Please design the body of a screw clamp that closes the clamping force within itself. The datum is the back face of a copper tail, on the screw's axis. The tail is 10 mm wide and 1.5 thick. Wires up to 7.7 mm across lie along its front. A pad 10 mm wide and 1 mm thick presses them, and opens to 8.1 mm from the tail. The screw is M5 x 0.8, square to the tail, and comes from the front. At 3 N m it pushes with about 4 kN, and your part takes the reaction.

The plastic pocket is 15.6 mm wide and 9.4 mm along the wire, and reaches 2.0 mm behind the datum. Ledges 14.8 mm in front leave an opening 10.4 mm wide. The clamp is used indoors and retightened over the years. Yearly need: 200,000.

The part is a closed ring round tail, wire and pad, folded from 1.8 mm DC01 strip. Inside it is 11.5 mm wide and 10.9 high, which clears the pad's top position at 10.6. It is 8.8 mm long and 15.1 wide, so it drops into the pocket.

One thickness holds just over two turns of M5. The strip's ends therefore lap under the screw, and a 1.8 mm collar is drawn from the outer one. Tapped through together they give 5.4 mm of thread, just over one diameter. The collar is 6 mm across and passes between the ledges.

The side walls see only 4,000 / (2 × 1.8 × 8.8) = 126 MPa in tension. Bending is the hard part: even as beams held rigid at both ends, the laps reach about 1,600 MPa beside the screw hole. Soft DC01 would yield, so the cage is case-hardened, then zinc plated. Hydrogen from the plating can crack hard steel that stays under load, and a cracked cage lets go of a live wire. The cages are therefore baked for several hours at about 200 °C straight after plating. The 3 N m has to be proved by test.

The part in build123d (millimetres):

```python
"""Cage."""

from build123d import *

SCREW_D = 5
SCREW_PITCH = 0.8
CAGE_T, CAGE_R, CAGE_W, CAGE_H, CAGE_L, LAP_GAP, NECK_H = 1.8, 0.9, 11.5, 10.9, 8.8, 0.04, 1.8
CAGE_TOP = CAGE_H + 2 * CAGE_T + LAP_GAP + NECK_H


def band(points, thickness, radius=0):
    """Edge view of a strip that is bent along points, with that inner radius."""
    with BuildSketch() as sketch:
        with BuildLine():
            FilletPolyline(points, radius=radius + thickness / 2) if radius else Line(points)
        trace(line_width=thickness)
    return sketch.sketch


def cage_path():
    """Middle line of the cage's strip, whose two ends lap under the screw."""
    x, floor, lap = (CAGE_W + CAGE_T) / 2, CAGE_T / 2, -CAGE_H - CAGE_T / 2
    top = lap - CAGE_T - LAP_GAP
    return [(CAGE_W / 2 - CAGE_R, lap), (-x, lap), (-x, floor), (x, floor), (x, top), (-CAGE_W / 2, top)]


with BuildPart() as cage:
    with BuildSketch():
        add(band(cage_path(), CAGE_T, CAGE_R))
    extrude(amount=CAGE_L / 2, both=True)
    with BuildSketch(Plane.XZ.offset(CAGE_TOP)):  # drawn collar: with both laps, one diameter of thread
        Circle((SCREW_D - SCREW_PITCH + CAGE_T) / 2)
    extrude(amount=-NECK_H)
    with BuildSketch(Plane.XZ):
        Circle(SCREW_D / 2)
    extrude(amount=2 * CAGE_H, mode=Mode.SUBTRACT)

result = cage.part
```
